The tall plastic cover on the front of our measuring machine has a flat face about 57.5 mm wide, which runs between curved sides. It needs a dark trim strip that gives the machine its look and makes the cover's screws less visible.

Four black M4 button-head screws pass through this face, at 16 mm either side of the middle, the upper pair 660 mm above the lower. Their heads are 7.6 mm across and 2.2 mm high. Service staff take the cover off by these screws, and the strip has to stay on it. The flat runs from 108 mm below the lower pair to 25 mm above the upper.

The strip carries no load. It is wiped with mild cleaner and sees oil mist at room temperature. We build 300 machines a year, one strip each.

It is a flat strip with no load, so I cut it from 1.5 mm dark blue acrylic sheet. The colour goes right through, so a scratch does not show a different base as it would on a painted strip, and the laser leaves a clean edge. At this volume a moulding tool would not pay.

At 56 mm wide it stays just under 1 mm inside the flat on each side, so no edge lifts over the curve. It runs from 95 mm below the lower screws to 17 mm above the upper ones, with corners rounded to 2 mm.

Four 9 mm holes leave 0.7 mm round the screw heads. The heads clamp the cover and not the strip, so they cannot crack it, and the cover comes off with the strip still glued on. The heads stand 0.7 mm proud.

CAD program (FreeCAD, mm):

```python
"""Fascia. Trim strip on the Z cover's flat front.

z points up and -y to the front, with x = 0 in the middle. The lower screws are at z = 110, and the strip's back lies on the cover at y = -223.
"""

import FreeCAD as App
import Part
from FreeCAD import Vector

BOTH = (-1, 1)
SHEET = 1.5
SHELL_Y = (-223, -188, -106)
FASCIA_W, FASCIA_Z, FASCIA_HOLE, SHELL_POST_X = 56, (15, 787), 9, 16

fascia = Part.makeBox(FASCIA_W, SHEET, FASCIA_Z[1] - FASCIA_Z[0], Vector(-FASCIA_W / 2, SHELL_Y[0] - SHEET, FASCIA_Z[0]))
corners = [e for e in fascia.Edges if abs(e.Vertexes[0].Y - e.Vertexes[1].Y) > SHEET / 2]
fascia = fascia.makeFillet(2, corners)

holes = [Part.makeCylinder(FASCIA_HOLE / 2, SHEET + 2, Vector(s * SHELL_POST_X, SHELL_Y[0] + 1, z), Vector(0, -1, 0))
         for z in (110, 770) for s in BOTH]
fascia = fascia.cut(holes)        # the Z cover's black screws lie in these

result = fascia
Part.show(result)
```
